- Fixed fin ahead of a steering flap, on the upper starboard and lower port corners of a vehicle's tail.
- Datum: the flap's stock axis. It starts at the hull's mid-height, 440 mm off the centre line and 2,260 mm aft of the tail's forward face, and rises outward at 45 degrees. s runs along it, x forward.
- Tail surface: half beam 850 mm, corner radius 300 mm. Deck and belly start 850 mm from the axis, run straight for 100 mm, then close on a 6,000 mm radius to 20 degrees.
- Flap: round nose about the stock, radius 44 mm at s = 380 and 22 mm at s = 1,245; turns 25 degrees each way.
- Two 35.7 mm round spars, parallel to the stock, at x = 167 and 495. They end at s = 660 and 700.
- Side load 1.3 kN at 8 knots, in sea water.
- 6 a year.

Six a year don't pay for a mould, so the strake is routed from an ABS block on both flanks. In water the solid block weighs little.

The chord falls from 1,120 mm at s = 380 to 80 mm at s = 1,200, which sweeps the leading edge. The thickness follows the flap's, so the two read as one fin, and the rear face stands 3 mm off the flap's nose. The root is cut to the tail's own surface with a 3 mm gap. That cut is what gives the piece its hand.

Two 36 mm blind holes take the spars with room for glue. About 140 mm of each spar lies inside the strake. The forward hole's end is the thin place, with about 4 mm of wall on each flank, so that bond should be load-tested.

CAD program (CadQuery, mm):

```python
"""Right hand strake."""

from math import cos, radians, sin, tan
import cadquery as cq

HALF = 850
CORNER = 300
FLAT = HALF - CORNER
X_TAIL = -3400
PARALLEL = 100  # the tail runs straight this far
TAIL_LENGTH, TAIL_RADIUS, TAIL_SLOPE = 2750, 6000, 20
RAM_FRAME = 1800
FIN_FRAME = 2128
FIN_X, FIN_Y = -5660, 440
FIN_ROOT, FIN_TIP, STRAKE_TIP = 380, 1245, 1200
FLAP_ROOT_T = 88
FLAP_TIP_T = 44
STRAKE_CHORD, STRAKE_TIP_CHORD, FIN_GAP = 1120, 80, 3
SPAR_D = 36
SPAR_L = 330
SPAR_SOCKET = 70
SPAR_SOCKET_S = (370, 330)
SPAR_X = [X_TAIL - frame + SPAR_SOCKET / 2 - FIN_X for frame in (RAM_FRAME, FIN_FRAME)]


def drill_to_point(x, s, d, depth):
    """A drill going up from s, with its point beyond the depth."""
    point = d / 2 / tan(radians(59))
    return (
        cq.Workplane("XZ", origin=(x, 0, s))
        .polyline([(0, 0), (d / 2, 0), (d / 2, depth), (0, depth + point)])
        .close()
        .revolve(360, (0, 0, 0), (0, 1, 0))
    )


def tail_skin(gap):
    """The port side of the tail outboard of its flat panels, gap over its skin: the corner radius rolled round a wedge."""
    slope, radius = radians(TAIL_SLOPE), TAIL_RADIUS - CORNER

    def on_arc(angle):
        return PARALLEL + radius * sin(angle), FLAT - radius * (1 - cos(angle))

    (xm, zm), (xa, za) = on_arc(slope / 2), on_arc(slope)
    x_end = TAIL_LENGTH - CORNER
    z_end = za - (x_end - xa) * tan(slope)
    core = (
        cq.Workplane("XZ")
        .moveTo(-400, -FLAT)
        .lineTo(-400, FLAT)
        .lineTo(PARALLEL, FLAT)
        .threePointArc((xm, zm), (xa, za))
        .lineTo(x_end, z_end)
        .lineTo(x_end, -z_end)
        .lineTo(xa, -za)
        .threePointArc((xm, -zm), (PARALLEL, -FLAT))
        .close()
        .extrude(-FLAT)
    )
    return core.shell(CORNER + gap)


def fin_thickness(s):
    return FLAP_ROOT_T + (FLAP_TIP_T - FLAP_ROOT_T) * (s - FIN_ROOT) / (FIN_TIP - FIN_ROOT)


def strake_section(s, chord):
    """Two arcs from the flap's gap to a narrow leading edge."""
    half, x = fin_thickness(s) / 2, fin_thickness(s) / 2 + FIN_GAP
    middle = 0.75 * half + 0.5
    return (
        cq.Workplane("XY", origin=(0, 0, s))
        .moveTo(x, half)
        .threePointArc((x + chord / 2, middle), (x + chord, 2))
        .lineTo(x + chord, -2)
        .threePointArc((x + chord / 2, -middle), (x, -half))
        .close()
        .val()
    )


def strake_body():
    sections = [strake_section(FIN_ROOT, STRAKE_CHORD), strake_section(STRAKE_TIP, STRAKE_TIP_CHORD)]
    return cq.Workplane(obj=cq.Solid.makeLoft(sections, True))


def strake_seat():
    """The tail as the strake sees it, in the fin's own frame: z along its stock, x forward."""
    return (
        tail_skin(FIN_GAP)
        .rotate((0, 0, 0), (0, 1, 0), 180)  # the tail is drawn with x aft and its belly up
        .translate((X_TAIL - FIN_X, -FIN_Y, 0))
        .rotate((0, 0, 0), (1, 0, 0), -225)
    )


fin = strake_body().cut(strake_seat())
for x, s in zip(SPAR_X, SPAR_SOCKET_S):
    fin = fin.cut(drill_to_point(x, s, SPAR_D, SPAR_L + 2))

result = fin
```
